A drawer in a bedside cabinet needs a floor that carries 7 kg of clothes and books without visible sag, 12,000 a year. The drawer's sides are 457 mm apart inside, and they and the front have grooves 6 mm deep to hold the floor's edges, with a height that follows the floor. Measured from the front's rear face, the drawer's 12 mm back stands on the floor between 330 and 342 mm and takes 3 × 20 mm screws from below at 60 and 170 mm either side of the middle; the floor goes in from the rear before the back is fitted.

Plywood 6 mm thick is stiff enough: with 70 N spread over 457 × 330 mm, held at its edges, it sags about 0.3 mm.

The panel is 468 × 347.5 mm. It enters the side and front grooves by 5.5 mm and leaves 0.5 mm at the bottom of each, so it can't hold the joints apart. Its rear edge finishes flush with the drawer's back.

Four countersunk holes lie under the middle of the back. The screws pass 6 mm of floor and hold 14 mm deep, and the flush heads leave the underside clear. The outline is a plain rectangle, so the router drills, countersinks and trims it in one setting with the underside up.

CAD program (CadQuery, mm):

```python
"""Drawer bottom."""

import cadquery as cq

PANEL_SCREW_D, PANEL_SCREW_CLEAR = 3, 3.2
BOX_W = 457
BOX_D = 330
PLY = 12
TAIL_DEEP = 6
BOX_BACK_Y = BOX_D + PLY / 2
BOX_END = BOX_D + PLY
BOTTOM_SCREW_X, IN_GROOVE = (-170, -60, 60, 170), TAIL_DEEP - 0.5
BOTTOM_T = 6

bottom = (
    cq.Workplane("XY", origin=(0, -IN_GROOVE, 0))
    .box(BOX_W + 2 * IN_GROOVE, BOX_END + IN_GROOVE, BOTTOM_T, centered=(True, False, False))
    .faces("<Z")
    .workplane(origin=(0, BOX_BACK_Y, 0))
    .pushPoints([(x, 0) for x in BOTTOM_SCREW_X])
    .cskHole(PANEL_SCREW_CLEAR, 2 * PANEL_SCREW_D, 90)
)

result = bottom
```
